Floor and end walls of an outdoor rover, between two side walls. Datum: middle of the underside; x right, y rear, z up, mm.
- Side walls: M5 at x ±214; floor y ±80, ±240; ends z 39, 115, 165.
- Cover slips over, inside 456 × 576; rear M5 at x ±110, z 276. It must lift off without the rear-wall units.
- Battery drawer, 194 wide, z 16 to 153.5, leaves rearwards; door M5 at x ±108, z 29, 149.
- Drawer runners, 300 long: M5 at x ±100, y −40, 90, 220; 206 N in bumps.
- Electronics: M4 at x ±112, y −262, −98.
- Main fuse: M4 at x 122, y 207, 269.
- Cable clips: M5 at x ±140.5, floor y −30, 60, 150, rear wall z 147; one more on an M5 stud in the front wall, x −12, z 165, flush outside under the cover.
- Chain adjusters: M6 at (161.6, 32), (−161.6, −32).
- Rear wall: 22 mm switches at x ±100, z 221; 80 mm fan between them; charge socket (140, 213), fuse (140, 247); handles M5 at x ±145, z 27, 123.
- Dry, dusty; 12 a year.

Nearly every neighbour is placed by a hole, so I put floor and both end walls in one laser-cut blank of 2.5 mm 5052. Only two bends then come between the holes. It is powder coated.

The pan is 455.2 × 575.2 mm, which leaves 0.4 mm a side inside the cover. The front wall is 177 mm high. The middle 360 mm of the rear wall rises to 284 mm, because the switches and fan sit high and must stay when the cover lifts off.

The doorway is 200 × 148 mm: 3 mm free each side of the drawer, 1 mm below and 9.5 mm above. The fan blows through nine 5 mm slots cut in the wall, so it needs no separate grille. Holes for the door and the cover's rear screws take clinch nuts.

In a bump each runner puts 103 N on the floor, 114 mm from the side screws. Over the runner's 300 mm length, less three holes, that is about 40 MPa against a yield of 193 MPa.

The part in build123d (millimetres):

```python
"""Hull pan. Front wall, floor and rear wall in one; the origin is under the middle of the floor. The constants' heights count from the ground, BELLY_Z below the origin."""

import math
from build123d import *

CLEAR = {3: 3.4, 4: 4.5, 5: 5.5, 6: 6.6, 8: 9, 10: 11}  # clearance holes
CLINCH = {4: (5.4, 7.9), 5: (6.4, 8.7)}  # self-clinching nuts: hole, body
CLIP_D = 13
BUNDLE_CLIP_D = 20
CLIP_REACH = 8
HALF_W = 230
HALF_L = 290
BELLY_Z = 85
COVER_T = 2
COVER_PLAY = 0.4  # a side, over the lower hull; the skirts spring in under their screws
HULL_T, HULL_TOP = 2.5, 262
HULL_X, HULL_Y = HALF_W - COVER_T - COVER_PLAY, HALF_L - COVER_T - COVER_PLAY
CORNER_X = 214  # screws into the flanges of the hull's sides
CORNER_Z = 124
GUARD_SCREW_Z, SEAM_Z = 200, 250
BELLY_YS = (-240, -80, 80, 240)
PANEL_HALF = 180
PANEL_TOP = 369
SEAM_REAR_XS, SEAM_REAR_Z = (-110, 110), 361
DOORWAY = (200, 148)
SILL_Z = 100
DOOR_SCREWS = (216, 120)
DOOR_Z = SILL_Z + DOORWAY[1] / 2
HANDLE_X = 145
HANDLE_Z = 160
HANDLE_SPAN = 96
VENT = (5, 30)
IDLER_AT = (32, 64.5)
SLIDE = (20, 15)
PLATE_T = 6
SPACER_L = 43
GUARD_T = 1
OUTER_W = HULL_X - HULL_T - PLATE_T  # inboard faces of the two drive plates
INNER_W = OUTER_W - SPACER_L - GUARD_T - PLATE_T
JACK_W = INNER_W - SLIDE[1] / 2
BATTERY = (175, 260, 130)
BATTERY_PLAY = 0.5
RUNNER = (18, 300, 22)
RUNNER_Y = 90
RUNNER_GROOVE = (6, 3)
RUNNER_SCREW_PITCH = 130
RUNNER_X = BATTERY[0] / 2 + BATTERY_PLAY  # inner faces
RUNNER_SCREW_X = RUNNER_X + (RUNNER[0] + RUNNER_GROOVE[0]) / 2
SHELF_Y = -180
BUFFER_AT = (112, 82)
STRIP_HOLES = ((0, -31), (0, 31))
FUSE_AT = (122, 238)
STOP_AT, ISOLATOR_AT, PANEL_HOLE, PANEL_KEY = (-100, 306), (100, 306), 22.3, (3.2, 12.95)  # x and z on the rear wall
SOCKET_AT = (140, 298)
SOCKET_HOLE = 20.2
CHARGE_FUSE_AT = (140, 332)
CHARGE_FUSE_HOLE = 16.2
FAN_AT = (0, 306)
FAN_HOLES = 71.5
FAN_BORE = 76.4
GRILLE_PITCH = 8
GRILLE_SLOTS = 9
TRUNK_X, TRUNK_CLIP_YS, REAR_CLIP_Z = 126, (-30, 60, 150), 232  # the leads run along the floor, outside the runners
BUNDLE_CLIP_X = -30
X, Y, Z = Vector(1, 0, 0), Vector(0, 1, 0), Vector(0, 0, 1)


def at(point, way, across=None):
    """A place whose z axis points that way."""
    way = Vector(way)
    return Location(Plane(Vector(point), x_dir=across or (X if abs(way.X) < 0.9 else Y), z_dir=way))


def grid(dx, dy):
    return [(i * dx / 2, j * dy / 2) for j in (-1, 1) for i in (-1, 1)]


def beside(middle, offsets):
    return [(middle[0] + x, middle[1] + y) for x, y in offsets]


def strip(points, t, plane=Plane.XY):
    """Section of bent sheet, t thick to the left of the line through points; the inside radius is t."""
    line = [Vector(p) for p in points]
    ways = [(b - a).normalized() for a, b in zip(line, line[1:])]
    lefts = [Z.cross(w) for w in ways]
    other = [line[0] + lefts[0] * t, *(p + (a + b) * (t / (1 + a.dot(b))) for p, a, b in zip(line[1:], lefts, lefts[1:])), line[-1] + lefts[-1] * t]
    with BuildSketch(plane) as section:
        Polygon(*line, *other[::-1], align=None)
        for p, q, a, b in zip(line[1:], other[1:], ways, ways[1:]):
            for corner, radius in zip((p, q) if a.cross(b).Z > 0 else (q, p), (2 * t, t)):
                fillet(section.vertices().sort_by_distance(corner)[0], radius)
    return section.sketch


def clip_arm(d):
    """From a P-clip's bore to its screw."""
    return d / 2 + CLIP_REACH


RUNNER_SCREWS = [(s * RUNNER_SCREW_X, RUNNER_Y + k * RUNNER_SCREW_PITCH) for s in (-1, 1) for k in (-1, 0, 1)]
FLOOR_CLIP_SCREWS = [(s * (TRUNK_X + clip_arm(CLIP_D)), y) for s in (-1, 1) for y in TRUNK_CLIP_YS]
REAR_CLIP_SCREWS = [(s * (TRUNK_X + clip_arm(CLIP_D)), REAR_CLIP_Z) for s in (-1, 1)]
HANDLE_SCREWS = beside((0, HANDLE_Z), grid(2 * HANDLE_X, HANDLE_SPAN))
DOOR_NUTS = beside((0, DOOR_Z), grid(*DOOR_SCREWS))
SEAM_REAR = [(x, SEAM_REAR_Z) for x in SEAM_REAR_XS]
FAN_SCREWS = beside(FAN_AT, grid(FAN_HOLES, FAN_HOLES))
BUNDLE_STUD_X = BUNDLE_CLIP_X + clip_arm(BUNDLE_CLIP_D)

height, rear = HULL_TOP - BELLY_Z, Plane((0, HULL_Y, -BELLY_Z), x_dir=X, z_dir=-Y)
with BuildPart() as pan:
    extrude(strip([(-HULL_Y, height), (-HULL_Y, 0), (HULL_Y, 0), (HULL_Y, height)], HULL_T, Plane.YZ), amount=HULL_X, both=True)
    with BuildSketch(rear) as panel:
        with Locations((0, HULL_TOP)):
            Rectangle(2 * PANEL_HALF, PANEL_TOP - HULL_TOP, align=(Align.CENTER, Align.MIN))
        fillet(panel.vertices().group_by(Axis.Y)[-1], 8)
    extrude(amount=HULL_T)
    with BuildSketch(rear):
        with Locations((0, DOOR_Z)):
            RectangleRounded(*DOORWAY, 3)
        for points, d in ((DOOR_NUTS + SEAM_REAR, CLINCH[5][0]), (HANDLE_SCREWS + REAR_CLIP_SCREWS, CLEAR[5]), (FAN_SCREWS, CLEAR[4]),
                          ([STOP_AT, ISOLATOR_AT], PANEL_HOLE), ([SOCKET_AT], SOCKET_HOLE), ([CHARGE_FUSE_AT], CHARGE_FUSE_HOLE)):
            with Locations(*points):
                Circle(d / 2)
        with Locations(STOP_AT, ISOLATOR_AT):  # keyways of the 22 mm panel holes, IEC 60947-5-1
            Rectangle(*PANEL_KEY, align=(Align.CENTER, Align.MAX))
        for k in range(GRILLE_SLOTS):  # the fan's grille
            x = (k - GRILLE_SLOTS // 2) * GRILLE_PITCH
            with Locations((FAN_AT[0] + x, FAN_AT[1])):
                SlotOverall(round(math.sqrt(FAN_BORE ** 2 - 4 * x ** 2)), VENT[0], rotation=90)
    extrude(amount=HULL_T, mode=Mode.SUBTRACT)
    for points, d in (([(s * CORNER_X, y) for s in (-1, 1) for y in BELLY_YS] + RUNNER_SCREWS + FLOOR_CLIP_SCREWS, CLEAR[5]),
                      (beside((0, SHELF_Y), grid(2 * BUFFER_AT[0], 2 * BUFFER_AT[1])) + beside(FUSE_AT, STRIP_HOLES), CLEAR[4]),
                      ([(s * JACK_W, s * IDLER_AT[0]) for s in (-1, 1)], CLEAR[6])):
        with Locations(*points):
            Hole(d / 2, 2 * HULL_T)
    with Locations(*[at((s * CORNER_X, 0, z - BELLY_Z), Y) for s in (-1, 1) for z in (CORNER_Z, GUARD_SCREW_Z, SEAM_Z)]):
        Hole(CLEAR[5] / 2, HALF_L)
    with Locations(at((BUNDLE_STUD_X, -HULL_Y, SEAM_Z - BELLY_Z), Y)):  # flush M5 stud for the cable bundle's clip; the cover's front closes over it
        Hole(2.5, 2 * HULL_T)

result = pan.part
```
